Objects held by a robot finger bear on a soft pad on its first bone, which must grip them without sliding. From the knuckle's axis, the bone's palm face lies 7 mm forward and its sides are cut back to 14 mm width for the pad between 9 and 34 mm along, with ends that slope in to 11.7 and 31.3 mm at the back of the cut, 4.2 mm forward; four 1.6 mm screws with heads 3 mm across and 1.3 mm high pass through at 17 and 26.5 mm along, 5.2 mm to each side, and pull the pad and the back cover together. The cover's rim is 4.0 mm forward of the axis. A tendon runs close under the bone's far end, beyond about 30 mm, and must not rub; 1,000 pads are needed a year.

TPU grips well, stands abrasion and can be injected in a plain two-plate mould, which 1,000 pads a year repay.

The pad is 25 mm long and 19 mm wide, with 3 mm of material in front of the bone. Nine cross grooves, 0.8 mm wide and 0.45 mm deep, divide its face into ten ribs, square to the direction in which an object slides along the finger.

Skirts wrap the bone's sides to within 0.2 mm of the cover's rim, so side forces press on the bone and not on the screws alone. The channel between them is 14.2 mm wide, an easy fit on soft material.

Screw heads bear on 1.3 mm of TPU and end 0.4 mm below the face, which keeps metal off a flat object. A rounded notch at the far end keeps the pad off the tendon.

The part in build123d (millimetres):

```python
"""Proximal pad."""

import math
from collections import namedtuple
from build123d import *

INNER = 5.2
PHALANX_FRONT = -7
PAD_RIM = -4.2
PROXIMAL_SCREWS = [(x, z) for z in (17, 26.5) for x in (-5.2, 5.2)]
PROXIMAL_HEAD = -8.3
TIP_FRONT = -5
THIN_BOARD = 0.8
Y = Vector(0, 1, 0)


def side(x=0):
    """Sketch in (y, z); extrudes toward +x."""
    return Plane.YZ.offset(x)


def front(y=0):
    """Sketch in (x, z); extrudes toward the palm side, -y."""
    return Plane.XZ.offset(-y)


def level(z=0):
    return Plane.XY.offset(z)


def closed(corners):
    """A face from corners (start, middle or None, end): arcs joined by straight lines."""
    edges = []
    for (a, m, b), (following, _, _) in zip(corners, corners[1:] + corners[:1]):
        if m is not None:
            edges.append(Edge.make_three_point_arc(a, m, b))
        if (following - b).length > 1e-6:
            edges.append(Edge.make_line(b, following))
    return Face(Wire(edges))


def outline(*points):
    """A polygon through (u, v), or (u, v, radius) for a rounded corner."""
    corners = []
    for before, here, after in zip(points[-1:] + points[:-1], points, points[1:] + points[:1]):
        p = Vector(*here[:2])
        if len(here) == 2 or not here[2]:
            corners.append((p, None, p))
            continue
        u, v = (Vector(*before[:2]) - p).normalized(), (Vector(*after[:2]) - p).normalized()
        half = math.acos(u.dot(v)) / 2
        leg = here[2] / math.tan(half)
        corners.append((p + u * leg, p + (u + v).normalized() * (here[2] / math.sin(half) - here[2]), p + v * leg))
    return closed(corners)


def window(u0, v0, u1, v1, r=0):
    return outline((u0, v0, r), (u1, v0, r), (u1, v1, r), (u0, v1, r))


def hull(*circles):
    """A belt round circles (u, v, radius), given anticlockwise."""
    pairs = zip(circles, circles[1:] + circles[:1])
    normals = [math.atan2(b[1] - a[1], b[0] - a[0]) - math.acos((a[2] - b[2]) / math.dist(a[:2], b[:2])) for a, b in pairs]
    corners = []
    for (u, v, r), start, end in zip(circles, normals[-1:] + normals[:-1], normals):
        a, m, b = (Vector(u + r * math.cos(t), v + r * math.sin(t)) for t in (start, start + (end - start) % math.tau / 2, end))
        corners.append((a, m if r else None, b))
    return closed(corners)


Bore = namedtuple("Bore", "kind d at way depth through mouth", defaults=(True, 0))
COARSE = {1.6: 0.35, 2: 0.4, 2.5: 0.45, 3: 0.5, 4: 0.7, 6: 1}


def pilot_depth(hole):
    return hole.depth + 1.5 * COARSE[hole.d] + 0.1


def bores(holes):
    """What the holes take away."""
    cutters = []
    for h in holes:
        r = h.d / 2
        points = [(0, 0), (h.mouth / 2, 0), (r, h.mouth / 2 - r)] if h.mouth else [(0, 0), (r, 0)]
        points.append((r, h.depth))
        if h.kind == "tap" and not h.through:
            core = r - COARSE[h.d] / 2
            points += [(core, h.depth), (core, pilot_depth(h)), (0, pilot_depth(h) + core * 0.36)]
        elif h.kind == "ream" and not h.through:
            core = r - 0.075
            points += [(core, h.depth), (core, h.depth + 0.6), (0, h.depth + 0.6 + core * 0.36)]
        else:
            points.append((0, h.depth + 0.6 * r * (h.kind == "drill" and not h.through)))
        half = Face(Wire.make_polygon([(u, 0, v) for u, v in points]))
        cutters.append(Plane(h.at, z_dir=h.way).location * Solid.revolve(half, 360, Axis.Z))
    return cutters


def drill(holes):
    """Cuts the holes into the part that is being built."""
    if holes:
        add(bores(holes), mode=Mode.SUBTRACT)


PADS = {"proximal": (9, 34, 9.5, -10, PAD_RIM, 7.1, 3), "middle": (7.6, 17.8, 9.5, -9.7, PAD_RIM, INNER + 0.1, 0.8), "distal": (7.4, 14.6, 9.3, -9, TIP_FRONT, 0, 0.2)}


def pad_side(which):
    z0, z1, _, face, rim, _, bevel = PADS[which]
    land = PHALANX_FRONT - 1.5
    return [(rim, z0 + bevel), (PHALANX_FRONT, z0), (land, z0 + 0.05), (face - 0.5, z0 + 0.9), (face - 0.5, z1 - 0.9), (land, z1 - 0.05), (PHALANX_FRONT, z1), (rim, z1 - bevel)]


TONGUE_HALF, TONGUE_END = 3, 11.5


def tongue_recess():
    """Only for the fingertip's pad, which holds down a circuit board's tongue; not cut in this one."""
    with BuildPart(mode=Mode.PRIVATE) as recess:
        with BuildSketch(front(TIP_FRONT)):
            add(window(-TONGUE_HALF - 0.4, TONGUE_END - 0.3, TONGUE_HALF + 0.4, 16))
        extrude(amount=THIN_BOARD - 0.1)
    return recess.part


which = "proximal"
screws = PROXIMAL_SCREWS
head = PROXIMAL_HEAD

z0, z1, half, face, rim, channel, _ = PADS[which]
section = lambda inset: outline((inset - half, -3), (inset - half + 0.5, face + inset, 4.2 - inset), (half - inset - 0.5, face + inset, 4.2 - inset), (half - inset, -3))
ribs = round((z1 - z0) / 2.5)
with BuildPart() as pad:
    with BuildSketch(level(z0)):
        add(section(0))
    extrude(amount=z1 - z0)
    with BuildSketch(*(level(z0 + (z1 - z0) * k / ribs) for k in range(1, ribs))):  # grooves
        add(window(-12, -12, 12, PHALANX_FRONT + 0.4))
        add(section(0.45), mode=Mode.SUBTRACT)
    extrude(amount=0.4, both=True, mode=Mode.SUBTRACT)
    with BuildSketch(side()):
        add(outline(*pad_side(which)))
    extrude(amount=12, both=True, mode=Mode.INTERSECT)
    if channel:
        with BuildSketch(level(z0)):
            add(window(-channel, PHALANX_FRONT, channel, 0))
        extrude(amount=z1 - z0, mode=Mode.SUBTRACT)
    if which == "proximal":
        with BuildSketch(front()):  # notch over the PIP tendon
            add(hull((0, z1 - 1.7, 2.4), (0, 40, 3.5)))
        extrude(amount=12, mode=Mode.SUBTRACT)
    if which == "distal":
        add(tongue_recess(), mode=Mode.SUBTRACT)
    drill([h for x, z in screws for h in (Bore("flat", 3.3, (x, head, z), -Y, 4), Bore("drill", 1.8, (x, head, z), Y, 6))])

result = pad.part
```
